- Closes the back of a chiller, admits its cooling air and holds its connections.
- Datum, seen from the front: x right from the centreline, z up from the ground.
- Condenser fins, 197 x 210 mm, stand 5.5 mm inside, centred at x 0, z 156. The fan is rated at 300 m³/h. Dust is vacuumed off from outside; a 12 mm finger must not get in.
- Two hose ports at x -50 and -86, z 473, in bushes with a 20 x 17 mm key; their nuts are tightened with about 0.5 N m.
- Snap-in mains inlet, cut-out 31.5 x 27.5 mm, at x 104, z 438; M12 data socket at x 55, z 438; M4 earth stud at x 62, z 470.
- Tank overflow, 13 mm, at x -60, z 390. Drain valve, 24 mm over its corners, screwed on from outside at x -70, z 289.
- Fixed to base (x ±119, z 52), sides (x ±132.5, z 86 and 404) and lid (x ±116, z 473).
- Room: 278 mm wide, z 41 to 489.
- 2,000 a year.

Air, fingers and dust decide the lower half. There are 38 slots of 95 x 5 mm in two columns. A 12 mm finger can't enter them, yet a vacuum cleaner draws dust off the fins through them. They open 38 x 475 = 18,050 mm², so the fan's full 300 m³/h would pass at 0.083 / 0.018 = 4.6 m/s. A 5 mm web between the columns ties the strips together, which would otherwise be 195 mm long and easy to bend.

The ports sit in oblong openings of 20.4 x 17.4 mm. Their keyed bushes can't turn in these when a hose nut is tightened.

The tank's fittings must not touch the panel, so the overflow has a 17 mm hole and the drain valve 28 mm. That leaves about 2 mm round each.

The panel is flat steel DC01, laser-cut and powder-coated. It has no folds to stiffen it and takes the pull of hoses and mains lead, so I chose 1.5 mm.

The model, in CadQuery:

```python
"""Rear panel."""

import cadquery as cq

SIDES = (-1, 1)
HALF, DEPTH, BOTTOM, TOP = 140, 380, 40, 490
THIN, THICK = 1, 1.5                          # sheet of the sides and lid, and of this panel
BASE_Z = BOTTOM + THIN
REAR_OUT = DEPTH - THIN
VENT_L, VENT_W, VENT_BRIDGE, VENT_PITCH, VENT_ROWS, VENT_Z = 95, 5, 5, 10, 19, 157
MAIN_EARTH = (62, 470)
PORT_X = {"Outlet": -50, "Return": -86}
PORT_Z = 473
BUSH_KEY = (20, 17)
OVERFLOW_AT = (-60, 390)
DRAIN_AT = (-70, 289)
INLET_AT, INLET_CUT, SOCKET_AT = (104, 438), (31.5, 27.5), (55, 438)      # at the far side from the coolant
NUT_HOLE, CLEARANCE = {3: 4.2, 4: 5.4, 6: 8.7}, {3: 3.4, 4: 4.5, 6: 6.6}
FIXINGS = [
    (NUT_HOLE[3], [(s * 132.5, z) for s in SIDES for z in (86, 404)]),    # sides
    (CLEARANCE[4], [(s * 119, BASE_Z + 11) for s in SIDES]),              # base
    (NUT_HOLE[3], [(s * 116, PORT_Z) for s in SIDES]),                    # lid
]

# the outer face of the panel, seen from the front: x across, z up
rear = cq.Workplane("XZ", origin=(0, REAR_OUT, 0))

height = TOP - 3 - BASE_Z
panel = (
    rear.center(0, BASE_Z + 0.5 + height / 2)
    .rect(2 * HALF - 4.5, height)
    .extrude(THICK)
    .edges("|Y")
    .fillet(2)
)

vents = (
    rear.center(0, VENT_Z)
    .rarray(VENT_L + VENT_BRIDGE, VENT_PITCH, 2, VENT_ROWS)
    .rect(VENT_L, VENT_W)
    .extrude(THICK)
)
inlet = rear.center(*INLET_AT).rect(*INLET_CUT).extrude(THICK)
ports = (
    rear.pushPoints([(x, PORT_Z) for x in PORT_X.values()])
    .rect(*[v + 0.4 for v in BUSH_KEY])
    .extrude(THICK)
    .edges("|Y")
    .fillet(5.2)
)
panel = panel.cut(vents).cut(inlet).cut(ports)

for d, points in [
    (28, [DRAIN_AT]),
    (17, [OVERFLOW_AT]),
    (12.5, [SOCKET_AT]),
    (4, [MAIN_EARTH]),
    *FIXINGS,
]:
    panel = panel.cut(rear.pushPoints(points).circle(d / 2).extrude(THICK))

result = panel
```
